- Job: protect a bundle of robot cables that twists half a turn each way inside a fixed steel tube.
- Datum: the tube's lower end.
- Tube: 196 mm long, bore 60 mm, widened to 64 mm over the top 6 mm. It stands upright and is open at both ends.
- Bundle: about 24 mm thick in a greased sleeve, with an 8 mm air hose beside it. Both move against the wall and over both rims.
- The piece goes in from above once the tube is mounted, and must not turn or creep.
- Quantity: 400 a year.

The cables rub here at every turn of the robot, so the wall should be slippery and the rims soft. Acetal gives both, and turning it from tube suits 400 a year.

The liner is 206 mm long. It stands 4 mm out below the steel and 6 mm above, so the cables never touch a steel edge. Both ends have 2 mm chamfers. The 49 mm bore leaves 17 mm beyond the 32 mm that bundle and hose take side by side.

A press fit over the full length would be hard to push home. Most of the outside is therefore 59 mm, and only a 30 mm band near the top is 60.08, which grips with 0.08 mm of interference. Above it a 63.8 mm collar rests on the step in the tube, so the liner can't slide down.

The press fit alone would let the liner turn or creep upward in the cold. On 60 mm, acetal shrinks about 0.006 mm per degree more than steel, so the 0.08 mm is gone 13 degrees below the temperature at which the liner was pressed in, and acetal also slackens with age. An M3 x 5 set screw therefore locks it, sunk from above into the joint between collar and tube, half in each. Its hole is 6 mm deep, down to the step. It is drilled and tapped once the liner is home, through a guide that keeps the drill from straying into the softer acetal, and before the robot's turret goes over the tube, so that no chips fall on the turret's shaft seal. The hole leaves 1.5 mm of the tube's 3 mm wall, and the tube's designer is asked to put the other half on the tube's drawing.

The model, in build123d:

```python
"""Tube liner, upright as fitted. The steel tube's lower end is at z = 94, not at the origin."""

from typing import NamedTuple
from build123d import *

PLAY = 0.04
LEAD = 0.4  # lead-in chamfer


class Turned(NamedTuple):
    """A turned piece from z = start upward: (diameter, z of its upper end) outside and inside. The ends are chamfered."""
    start: float
    outside: list
    inside: list = []
    lead: float = LEAD

    @property
    def end(self):
        return self.outside[-1][1]


DECK_Z, DECK_THICK = 120, 26
CABLE_TUBE = Turned(DECK_Z - DECK_THICK, [(70 - PLAY, 108), (96, 114), (70 - PLAY, 290)], [(60, 284), (64, 290)], 1)
TUBE_LINER = Turned(CABLE_TUBE.start - 4, [(59, 254), (60.08, CABLE_TUBE.inside[0][1]), (63.8, CABLE_TUBE.end), (59, CABLE_TUBE.end + 6)], [(49, CABLE_TUBE.end + 6)], 2)  # keeps the harness off the steel
LOCK_D, LOCK_DEEP = 3, CABLE_TUBE.end - CABLE_TUBE.inside[0][1]  # hole of the M3 x 5 set screw that keeps the liner from turning and rising
LOCK_AT = (0, CABLE_TUBE.inside[1][0] / 2, CABLE_TUBE.end)  # in the joint between collar and tube


def outline(points, plane=Plane.XY):
    """A sketch through corners (x, y) or (x, y, corner radius)."""
    with BuildSketch(plane) as sketch:
        with BuildLine():
            Polyline(*[p[:2] for p in points], close=True)
        make_face()
        for x, y, r in (p for p in points if len(p) > 2 and p[2]):
            fillet(sketch.vertices().sort_by_distance((x, y, 0))[0], r)
    return sketch.sketch


def spin(profile, plane=Plane.XY, mode=Mode.ADD):
    """Revolves a half section of corners (r, z) about the plane's normal."""
    revolve(outline(profile, Plane(plane.origin, x_dir=plane.x_dir, z_dir=-plane.y_dir)), Axis(plane.origin, plane.z_dir), mode=mode)


def turned_sides(t):
    """The outer and the inner line (r, z) of a turned piece, from its lower end up."""
    sides = []
    for steps, way in ((t.outside, -1), (t.inside, 1)):
        starts = [t.start, *(z for _, z in steps)]
        line = [p for (d, z), z0 in zip(steps, starts) for p in ((d / 2, z0), (d / 2, z))]
        if line:
            line[:1] = [(line[0][0] + way * t.lead, t.start), (line[0][0], t.start + t.lead)]
            if line[-1][1] == t.end:
                line[-1:] = [(line[-1][0], t.end - t.lead), (line[-1][0] + way * t.lead, t.end)]
        sides.append(line)
    return sides


def turn(t):
    outer, inner = turned_sides(t)
    if not inner or inner[-1][1] < t.end:
        inner = inner + [(0, inner[-1][1] if inner else t.start), (0, t.end)]
    spin(outer + inner[::-1])


with BuildPart() as liner:
    turn(TUBE_LINER)
    # The collar's half of the hole, which is drilled and tapped together with the tube's
    spin([(0, -LOCK_DEEP), (LOCK_D / 2, -LOCK_DEEP), (LOCK_D / 2, 0.5), (0, 0.5)], Plane(LOCK_AT, z_dir=(0, 0, 1)), Mode.SUBTRACT)

result = liner.part
```
